This hub joins a track's drive sprocket to its shaft. Distances run outward from the outer face of the shaft's outer bearing.

- Shaft: 35 mm, ending at 48 mm, with a tapped end. Key 10 mm wide, with round ends, 3 mm proud, from 4 to 44 mm.
- The hub must press on the bearing's inner ring, 46.8 mm in outer diameter, and keep off the bearing's own seal round it, which stands still and is set back 0.3 mm.
- A shaft seal's lips run on the hub between 2 and 10 mm, on 50 mm diameter.
- The fixed housing, 96 mm diameter, ends at 11 mm.
- A steel ring that keeps grass out is pressed on: bore 100 mm, from 4 to 36.5 mm, with an inner lip of 94.6 mm bore over its last 2.5 mm.
- Sprocket: inner face at 36.5 mm, 15 mm thick, bore 56 mm, six 9 mm holes on a 78 mm circle. It must come off with the hub in place.
- Load: 320 N m both ways and 3.1 kN radial.
- 100 a year.

Seal land, ring seat and sprocket pilot must all run true to the bore, so the hub is turned from one piece of C45.

It is 50 mm long and so stands 2 mm past the shaft's end. A washer and end screw then pull it hard against the bearing ring. The face that meets the ring is 46 mm across, thanks to a chamfer of 2 × 2 mm. With one of 0.6 × 1 mm it would be 48.8 mm, 2 mm too much: it would overlap the bearing's seal with only 0.3 mm between them, and might rub. The land is still full from 2 mm on, where the shaft seal begins. The 50 mm land ends at 21 mm, where the flange begins, 10 mm clear of the housing. The flange is 100.05 mm for a press fit in the ring, with a 94 mm step that lets the sprocket clamp the ring's lip.

The sprocket centres on a 55.85 mm pilot, which stops 1.5 mm short of its outer face. Six M8 threads go right through the 15.5 mm flange.

The keyway is broached through. At 320 N m the key pushes with 18 kN; on 30 × 3 mm that is about 200 MPa, the highest stress in the part.

The part in build123d (millimetres):

```python
"""Sprocket hub. z runs outward from the middle of the machine; the bearing's outer face, from which the brief measures, is at z = 316."""

from functools import cache
from math import cos, radians, sin
from build123d import *

TRACK_Y = 360
SPROCKET_T = 15
SHAFT_D = 35
DRIVE_BEARING, DRIVE_SEATS, DRIVE_SEAL = (35, 72, 17), (240, 299), (50, 72, 8)  # 6207-2RS
HUB_FLANGE_D, HUB_FLANGE_AT, HUB_PILOT_D, HUB_PCD, HUB_BOLTS, HUB_OUT = 100, 337, 56, 78, 6, 366
GRASS_LIP = (94, 2.5)
KEY_W = 10


def outline(points):
    """A flat face through (x, y) points; a third number rounds that corner."""
    face = Face(Wire.make_polygon([p[:2] for p in points]))
    for x, y, r in (p for p in points if len(p) == 3):
        face = face.fillet_2d(r, [face.vertices().sort_by_distance((x, y, 0))[0]])
    return face if face.normal_at().Z > 0 else -face


def half_section(profile):
    """The face that is revolved about z, from (radius, z) points."""
    return Plane.XZ * outline(profile)


def circle_points(d, count, start=0):
    return [(d / 2 * cos(radians(start + 360 * k / count)), d / 2 * sin(radians(start + 360 * k / count))) for k in range(count)]


HUB_IN, SPROCKET_IN = DRIVE_SEATS[1] + DRIVE_BEARING[2], TRACK_Y - SPROCKET_T / 2
KEYWAY_TO = SHAFT_D / 2 + 3.3
REBATE_AT = SPROCKET_IN - GRASS_LIP[1]


def sprocket_hub_profile():
    """The chamfer of 2 at the inner end keeps the face on the bearing's inner ring, clear of the bearing's seal."""
    bore, land, flange, pilot = SHAFT_D / 2, DRIVE_SEAL[0] / 2, HUB_FLANGE_D / 2 + 0.025, (HUB_PILOT_D - 0.15) / 2
    return [(bore + 0.5, HUB_IN), (land - 2, HUB_IN), (land, HUB_IN + 2), (land, HUB_FLANGE_AT), (flange - 0.6, HUB_FLANGE_AT), (flange, HUB_FLANGE_AT + 1),
            (flange, REBATE_AT - 0.5), (flange - 0.5, REBATE_AT), (GRASS_LIP[0] / 2, REBATE_AT), (GRASS_LIP[0] / 2, SPROCKET_IN), (pilot, SPROCKET_IN), (pilot, HUB_OUT - 1), (pilot - 1, HUB_OUT), (bore + 0.5, HUB_OUT), (bore, HUB_OUT - 0.5), (bore, HUB_IN + 0.5)]


HUB_SCREWS = circle_points(HUB_PCD, HUB_BOLTS, 30)


@cache
def make_sprocket_hub():
    with BuildPart() as hub:
        revolve(half_section(sprocket_hub_profile()), Axis.Z)
        with Locations((0, 0, HUB_IN)):
            Box(KEYWAY_TO, KEY_W, HUB_OUT - HUB_IN, align=(Align.MIN, Align.CENTER, Align.MIN), mode=Mode.SUBTRACT)
        with Locations((0, 0, SPROCKET_IN)), Locations(*HUB_SCREWS):
            Hole(8 / 2)
    return hub.part


result = make_sprocket_hub()
```
